One part, 3,000 a year, that clamps a centrifuge rotor to its shaft and holds the rotor's lid. It spins at 15,000 rpm, anticlockwise from above. Users undo it by hand to wash the rotor.

Heights are from the top of the rotor's metal hub, 20 mm across with an 8 mm bore. The nylon round it is level with its top and must not be clamped. The shaft's right-hand M6 x 1 thread stands 7 mm up. Gloved fingers should reach at least 1 N m.

The lid carries a rubber ring, 4 mm bore and 1.5 mm cord, whose middle sits at 22.25 mm. It should snap on and come off with 10 to 30 N. From 19.5 mm upward the part must pass a 6 mm hole in the lid.

Up to 17 mm, keep radius plus height under 23 mm for tubes drawn past.

Clamp and lid catch lie on one axis, so I turn both from one bar of 303, which machines well and stands washing.

The foot is 19 mm across and presses on the metal hub alone. The finger rim starts 3 mm higher, clear of the nylon. It's 26.5 mm across, 7 mm high and knurled: 1 N m needs 1 / 0.01325 = 75 N there. Its upper edge has a radius plus height of 22.75 mm, just clear of the tubes' path.

All 7 mm of the shaft's thread engages, more than its diameter. The nut is threaded 10 mm deep, so the shaft can't bottom. With this rotation, air drag tightens a right-hand thread.

A 12 mm stud rises to 17 mm and ends in a 4 mm neck and a 5.5 mm ball. The 4 mm ring stretches over the ball, then lies 1.75 mm below the ball's centre, against its underside, and holds the lid down.

CAD program (build123d, mm):

```python
"""Rotor nut."""

from build123d import *

SHAFT_THREAD = 6
NUT_D = 26.5
NUT_THREAD_L = 10
BALL_D = 5.5
BALL_Z = 24
NECK_D = 4
CUT = Mode.SUBTRACT


def turned(points, rounds=()):
    """A body of revolution about z from (r, z) corners; rounds: (corner's number, radius)."""
    with BuildPart() as body:
        with BuildSketch(Plane.XZ) as profile:
            Polygon(*points, align=None)
            for k, radius in rounds:
                fillet(profile.vertices().sort_by_distance(points[k])[0], radius)
        revolve(axis=Axis.Z)
    return body.part


def nut_profile():
    r, neck = NUT_D / 2, NECK_D / 2
    return [(9, 0), (9.5, 0.5), (9.5, 3), (r - 0.5, 3), (r, 3.5), (r, 9.5), (r - 0.5, 10), (6, 10), (6, 16.5), (5.5, 17), (neck, 17), (neck, BALL_Z - (BALL_D ** 2 / 4 - neck ** 2) ** 0.5)]


NUT_GROOVE = (6.3, 11.3, 2)  # inner and outer radius, depth
NUT_DRILL = (5, 12.5, 14)  # diameter, depth, depth of its point

with BuildPart() as nut:  # the rim is knurled
    add(turned([(0, 0), *nut_profile(), (0, BALL_Z)]))
    with Locations((0, 0, BALL_Z)):
        Sphere(BALL_D / 2)
    add(turned([(0, 0), (SHAFT_THREAD / 2, 0), (SHAFT_THREAD / 2, NUT_THREAD_L), (NUT_DRILL[0] / 2, NUT_THREAD_L), (NUT_DRILL[0] / 2, NUT_DRILL[1]), (0, NUT_DRILL[2])]), mode=CUT)
    with BuildSketch(Plane.XY.offset(10)):
        Circle(NUT_GROOVE[1])
        Circle(NUT_GROOVE[0], mode=CUT)
    extrude(amount=-NUT_GROOVE[2], mode=CUT)

result = nut.part
```
